This cover closes the rear of a servo motor over its encoder and carries the hood of the encoder lead. Datum: the motor's axis and the top of the squeezed 0.8 mm gasket on the rear shield.

- Shield: four M3 threads, 5.5 deep, at radius 33.8, on the diagonals. A round pilot, 58.1 across at the datum, rises 1.2 above it.
- Four screw heads on 7.6 washers, at radius 41.5 and 58°, 148°, 238° and 328° (top is 90°), must stay reachable from behind.
- Inside: the encoder, 54 across, a loop of wires of 21.5 radius that reaches 35 back, and an earth wire that reaches 31 from the axis near 328°, within 17 of the datum.
- Hood on top: flat sole 28 wide, 36.2 above the axis, from 10.7 to 41.1 back. Two M3 screws at 20.7 back, 9.9 either side; a 7 mm lead hole at 26.2.
- Room: the motor's 80 square, 40 to each side of the axis, and 55 back.
- Hose water, 100 °C.
- 20,000 a year.

A closed cup with bosses, flats and reliefs, needed 20,000 times a year, suits die casting in A380. Only the joint face and the hood's seat are milled, with the holes in that seat.

The cup is 41.2 long. Its wall is 2.5 at the mouth and thickens inward, since the outside has 0.8° of draft and the room 1.5°. The four screw bosses stand inside the room. Their inner sides lie 29.2 from the axis, so they centre the cover on the pilot with about 0.15 of play.

The screw seats are sunk to 19.7 above the joint. An M3 x 25 then passes the gasket and takes 4.5 of thread, where a screw from the rear face would have to be about 45 long. Reliefs of 4.8 radius along the outside leave the shield's screws free.

The hood's flat leaves about 2 of wall on the centre line, but nearly 4 at its screws, where the round room falls away. The side grooves deepen toward the rear so that they leave the die.

CAD program (FreeCAD, mm):

```python
"""Encoder cover. z runs back from the joint along the motor's axis, and y runs up.

Names that end in _AT count from the motor's mounting face, 98.8 ahead of the joint.
"""

import math
import FreeCAD as App
import Part
from FreeCAD import Vector

FLANGE_T = 8
TIE_R = 41.5
TIE_ANGLE = 32
REAR_TIES = [90 - TIE_ANGLE + 90 * k for k in range(4)]
CORE_DRAFT = 3
HOUSING_L = 82
SHIELD_AT = FLANGE_T + HOUSING_L
SHIELD_T = 8
M3_HOLE = 3.4
GASKET_GAP = 0.8
COVER_AT, COVER_END_AT = SHIELD_AT + SHIELD_T + GASKET_GAP, 140
COVER_L = COVER_END_AT - COVER_AT
COVER_R, COVER_PAD, COVER_DRAFT = 36.9, 37.1, 0.8
COVER_SIDE_W, COVER_TOP_W, COVER_LOBE_R, COVER_RELIEF_R = 40, 50, 5, 4.8
COVER_SHOULDER, LOWER_LOBE_AT, LOBE_NOTCH_R = (57.8, 25.8), 131, 3.6  # the upper lobes have a sharp shoulder, the lower ones end short of the rear
COVER_GROOVES, COVER_GROOVES_FROM, COVER_TOP_GROOVE = (-13.8, -11, -8.2, 8.2, 11, 13.8, 16.6), 10, -17.8
COVER_ROOM_R, COVER_WALL, COVER_ROOM_DRAFT, COVER_BOSS_R = 34.4, 2.5, 1.5, 4.6
COVER_SCREW_R, COVER_SINK = 33.8, (5.8, 21.5)
COVER_SEAT, COVER_SEAT_W, COVER_LEAD_D, COVER_LEAD_AT = 36.2, 30, 7, 125
ENCODER_HOOD_AT = 109.5
HOOD_SCREW = (10, 9.9)


def polar(r, angle, z=0):
    return Vector(r * math.cos(math.radians(angle)), r * math.sin(math.radians(angle)), z)


def drafted(r, low, high, draft, at=Vector(0, 0, 0)):
    """A round boss or core of radius r at low that narrows toward high (widens, with a negative draft)."""
    far = r - abs(high - low) * math.tan(math.radians(draft))
    return Part.makeCone(r, far, abs(high - low), Vector(at.x, at.y, low), Vector(0, 0, high - low))


def outline(centres, r, start, z):
    """Equal arcs of radius r about the centres, counterclockwise from the angle start, joined by lines."""
    turn = 360 / len(centres)
    arcs = [
        Part.makeCircle(r, Vector(c.x, c.y, z), Vector(0, 0, 1), start + k * turn, start + (k + 1) * turn)
        for k, c in enumerate(centres)
    ]
    edges = []
    for k, arc in enumerate(arcs):
        following = arcs[(k + 1) % len(arcs)]
        edges.append(arc)
        edges.append(Part.makeLine(arc.valueAt(arc.LastParameter), following.valueAt(following.FirstParameter)))
    return Part.Wire(edges)


def drafted_outline(centres, r, start, low, high, draft):
    """A solid on an outline at low that narrows toward high (widens, with a negative draft)."""
    far = r - (high - low) * math.tan(math.radians(draft))
    return Part.makeLoft([outline(centres, r, start, low), outline(centres, far, start, high)], True, True)


def pad(width, bottom, top, r):
    """A drafted pad over the cover's length, with corners of radius r."""
    x = width / 2 - r
    centres = [Vector(x, top - r, 0), Vector(-x, top - r, 0), Vector(-x, bottom + r, 0), Vector(x, bottom + r, 0)]
    return drafted_outline(centres, r, 0, 0, COVER_L, COVER_DRAFT)


def cover_blank():
    """The encoder cover as it leaves the die, but without the milling stock on its joint face."""
    deep, seat = COVER_L - COVER_WALL, COVER_L - COVER_SINK[1]
    screws = [polar(COVER_SCREW_R, 45 + 90 * k) for k in range(4)]

    room = drafted(COVER_ROOM_R, 0, deep, COVER_ROOM_DRAFT)
    room = room.makeFillet(1.5, [e for e in room.Edges if e.CenterOfMass.z > deep - 0.1])
    for at in screws:
        room = room.cut(drafted(COVER_BOSS_R, 0, deep, -COVER_ROOM_DRAFT, at))

    cover = drafted(COVER_R, 0, COVER_L, COVER_DRAFT)
    cover = cover.fuse(pad(2 * COVER_PAD, -COVER_SIDE_W / 2, COVER_SIDE_W / 2, 1.5)).removeSplitter()
    cover = cover.fuse(pad(COVER_TOP_W, 0, COVER_PAD, 2.5)).removeSplitter()
    cover = cover.fuse(pad(COVER_SHOULDER[0], 0, COVER_SHOULDER[1], 1)).removeSplitter()
    for at in screws:
        lobe = drafted(COVER_LOBE_R, 0, COVER_L if at.y > 0 else LOWER_LOBE_AT - COVER_AT, COVER_DRAFT, at)
        cover = cover.fuse(lobe).removeSplitter()
    for a in (225, 315):
        centres = [polar(COVER_SCREW_R + LOBE_NOTCH_R, a), polar(COVER_SCREW_R, a)]
        cover = cover.cut(drafted_outline(centres, LOBE_NOTCH_R, a - 90, LOWER_LOBE_AT - COVER_AT, COVER_L, -CORE_DRAFT))
    for a in REAR_TIES:  # clears the heads of the shield's screws
        cover = cover.cut(drafted(COVER_RELIEF_R, 0, COVER_L, -COVER_DRAFT, polar(TIE_R, a)))
    run = COVER_L - COVER_GROOVES_FROM
    for turn, places in ((0, COVER_GROOVES), (180, COVER_GROOVES), (90, (-COVER_TOP_GROOVE,))):
        for y in places:  # the grooves deepen toward the rear, so that they draw
            floor = COVER_PAD - 0.8
            corners = [(floor, y - 0.4), (floor + 2, y - 1.7), (floor + 2, y + 1.7), (floor, y + 0.4), (floor, y - 0.4)]
            vee = Part.Face(Part.makePolygon([Vector(px, py, COVER_GROOVES_FROM) for px, py in corners]))
            groove = vee.extrude(Vector(-0.65, 0, run))
            groove.rotate(Vector(0, 0, 0), Vector(0, 0, 1), turn)
            cover = cover.cut(groove)
    cover = cover.cut(room)
    for at in screws:
        cover = cover.cut(drafted(M3_HOLE / 2, seat, 0, -1.2, at))
        cover = cover.cut(drafted(COVER_SINK[0] / 2, seat, COVER_L, -1.2, at))
    return cover.removeSplitter()


cover = cover_blank()
cover = cover.cut(Part.makeBox(
    COVER_SEAT_W, 2, COVER_L, Vector(-COVER_SEAT_W / 2, COVER_SEAT, ENCODER_HOOD_AT - COVER_AT - 1.5)
))  # the hood's seat
cover = cover.cut(Part.makeCylinder(
    COVER_LEAD_D / 2, 7, Vector(0, COVER_SEAT, COVER_LEAD_AT - COVER_AT), Vector(0, -1, 0)
))
for side in (-1, 1):
    at = Vector(side * HOOD_SCREW[1], COVER_SEAT, ENCODER_HOOD_AT + HOOD_SCREW[0] - COVER_AT)
    cover = cover.cut(Part.makeCylinder(1.5, 7, at, Vector(0, -1, 0)))

result = cover.removeSplitter()
Part.show(result)
```
